- Wanted: a holder for an M12 screw that stops a round table from turning on its housing while an article is loaded.
- Datum: the housing's front face and the table's axis. Places are given along one radial line.
- The table's back lies 37 mm in front of the face and turns at up to 400 deg/s. It has a 15 mm hole, 10 mm deep, at 302 mm radius.
- The housing ends at about 254 mm radius. It offers two M6 threads at 225 mm, 15 mm each side of the line, and a 12 mm cable hole at 190 mm.
- The screw is turned from behind, stands about 7 mm in the table when home, and must stay put when withdrawn.
- An inductive sensor, 12 mm across and 30 mm long, reports the screw's position.
- A 300 N push at the table's rim puts 0.32 kN sideways on the screw.
- 20 a year.

The table's hole lies 48 mm outside the housing's edge, so the block overhangs. This also leaves the screw's head open to a key from behind.

The block is 106 × 48 mm, reaching from 212 to 318 mm radius, and 34 mm thick, so 3 mm stays free to the turning table. With so little height the screw is an M12 × 25. Its head stops on a counterbore's floor 15 mm behind the nose, with the tip 7 mm in the table.

There is no room for a sensor under the screw. It lies flat instead, in a 12.1 mm bore from the inner end, which faces the cable hole.

Two M6 screws, sunk 20 mm, hold the block. The side load twists it by 0.32 kN × 77 mm = 25 N m, or 0.8 kN at each screw, which friction should carry. If it slips, the holes allow 0.3 mm at the screws, or 0.3 / 15 × 77 = 1.5 mm at the lock, as much again as the lock's own play to each side.

It is milled from 7075-T6 plate, light and hard enough for the thread. A nylon-tipped M5 screw from the outer end holds the setting.

The part in build123d (millimetres):

```python
"""Inner lock block. x runs outward from the table's axis along the radial line; the housing's front face is at z = -5, and the table lies toward -z."""

import math
from types import SimpleNamespace
from typing import NamedTuple
from build123d import *

PITCH = {3: 0.5, 4: 0.7, 5: 0.8, 6: 1, 8: 1.25, 10: 1.5, 12: 1.75, 16: 2, 20: 2.5}
TAP_DRILL = {3: 2.5, 4: 3.3, 5: 4.2, 6: 5, 8: 6.8, 10: 8.5, 12: 10.2, 16: 14, 20: 17.5}
CLEARANCE = {3: 3.4, 4: 4.5, 5: 5.5, 6: 6.6, 8: 9, 10: 11, 12: 13.5, 16: 17.5}
COUNTERBORE = {4: 8, 5: 10, 6: 11, 8: 15, 10: 18, 12: 20, 16: 28}
COUNTERSINK = 2.24  # times the thread, ISO 10642
DOWEL_GRIP = 0.02  # the hole that keeps an m6 dowel is reamed this much under
EDGE_BREAK = 0.4  # on cut edges that a hand meets
FRONT_Z = -5
LOCK_THREAD = 12
LOCK_PARK = 3
SENSOR_D = 12
INNER_LOCK = SimpleNamespace(radius=302, nose=-39, screw=25, travel=13, drag=8, angle=144, reach=(212, 318), width=48, sensor=-14, screw_at=(225, 15), sink=20, way=190)
DOWN = (Align.CENTER, Align.CENTER, Align.MAX)


def four(x, y):
    return [(x, y), (-x, y), (-x, -y), (x, -y)]


def box_corners(width, length, radius=0, x=0, y=0):
    return [(x + a, y + b, radius) for a, b in four(width / 2, length / 2)]


def outline(corners, inset=0, plane=Plane.XY):
    """A flat shape through anticlockwise corners (x, y, radius), drawn smaller all round by inset."""
    spots, rounds = [Vector(*c[:2]) for c in corners], []
    for k, spot in enumerate(spots):
        a, b = (spot - spots[k - 1]).normalized(), (spots[(k + 1) % len(spots)] - spot).normalized()
        inward = Vector(-a.Y - b.Y, a.X + b.X) / (1 + a.dot(b))
        radius = corners[k][2] if len(corners[k]) > 2 else 0
        rounds.append((spot + inward * inset, radius and max(radius - math.copysign(1, a.cross(b).Z) * inset, min(radius, 3))))
    with BuildSketch(plane) as shape:
        Polygon(*[spot for spot, _ in rounds], align=None)
        for spot, radius in rounds:
            if radius:
                fillet(shape.vertices().sort_by_distance(spot)[0], radius)
    return shape.sketch


class Holes(NamedTuple):
    """Like holes that enter a piece against one direction."""
    kind: str  # plain, flat, reamed, tight, tapped, counterbored or countersunk
    size: float
    depth: float
    out: tuple
    mouths: list
    sink: float = 0
    broken: bool = False  # the mouth's edge

    @property
    def across(self):
        return COUNTERBORE[self.size] if self.kind == "counterbored" else self.size

    def places(self, down=0):
        return [Plane(Vector(mouth) - Vector(self.out) * down, z_dir=self.out).location for mouth in self.mouths]


def at_z(z, points):
    return [(x, y, z) for x, y in points]


PX = (1, 0, 0)
NX = (-1, 0, 0)
NZ = (0, 0, -1)


def drill(table):
    """Cuts a table of holes; threads are plain, over a tap drill three pitches deeper."""
    for h in table.values():
        steps = [(h.size - DOWEL_GRIP * (h.kind == "tight"), h.depth)]
        if h.kind == "tapped":
            steps.append((TAP_DRILL[h.size], h.depth + 3 * PITCH[h.size]))
        if h.kind == "counterbored":
            steps = [(CLEARANCE[h.size], h.depth), (COUNTERBORE[h.size], h.sink)]
        if h.kind == "countersunk":
            steps = [(CLEARANCE[h.size], h.depth)]
        with Locations(*h.places(-1)):
            for d, depth in steps:
                Cylinder(d / 2, depth + 1, align=DOWN, mode=Mode.SUBTRACT)
            if h.kind == "countersunk":
                r = COUNTERSINK * h.size / 2 + 1
                Cone(1, r, r - 1, align=DOWN, mode=Mode.SUBTRACT)
            if h.broken:
                Cone(h.across / 2, h.across / 2 + EDGE_BREAK + 1, EDGE_BREAK + 1, align=DOWN, mode=Mode.SUBTRACT)


INNER_LOCK_SCREWS = [(INNER_LOCK.screw_at[0], side * INNER_LOCK.screw_at[1]) for side in (1, -1)]


def lock_holes(lock, nose, out, length, side, wall):
    """A tapped nose with the drag screw's hole in its side, and a counterbore whose floor stops the head when it is home."""
    tapped = lock.screw + LOCK_PARK - lock.travel
    back = tuple(-v for v in out)
    drag = Vector(nose) + Vector(back) * lock.drag + Vector(side) * wall
    return {"drag screw": Holes("tapped", 5, wall - 3, side, [tuple(drag)]),
            "lock thread": Holes("tapped", LOCK_THREAD, tapped + 4, out, [nose]),
            "lock head": Holes("flat", COUNTERBORE[LOCK_THREAD], length - tapped, back, [tuple(Vector(nose) + Vector(back) * length)])}


SENSOR_HOLE = SENSOR_D + 0.1
BLOCK_T = FRONT_Z - INNER_LOCK.nose
BLOCK_CORNERS = box_corners(INNER_LOCK.reach[1] - INNER_LOCK.reach[0], INNER_LOCK.width, 6, sum(INNER_LOCK.reach) / 2)
BLOCK_HOLES = {
    **lock_holes(INNER_LOCK, (INNER_LOCK.radius, 0, INNER_LOCK.nose), NZ, BLOCK_T, PX, INNER_LOCK.reach[1] - INNER_LOCK.radius),
    "screws": Holes("counterbored", 6, BLOCK_T, NZ, at_z(INNER_LOCK.nose, INNER_LOCK_SCREWS), INNER_LOCK.sink),
    "sensor": Holes("plain", SENSOR_HOLE, INNER_LOCK.radius - INNER_LOCK.reach[0] - 6, NX, [(INNER_LOCK.reach[0], 0, INNER_LOCK.sensor)]),
}

with BuildPart() as block:
    extrude(outline(BLOCK_CORNERS, 0, Plane.XY.offset(INNER_LOCK.nose)), BLOCK_T)
    drill(BLOCK_HOLES)

result = block.part
```
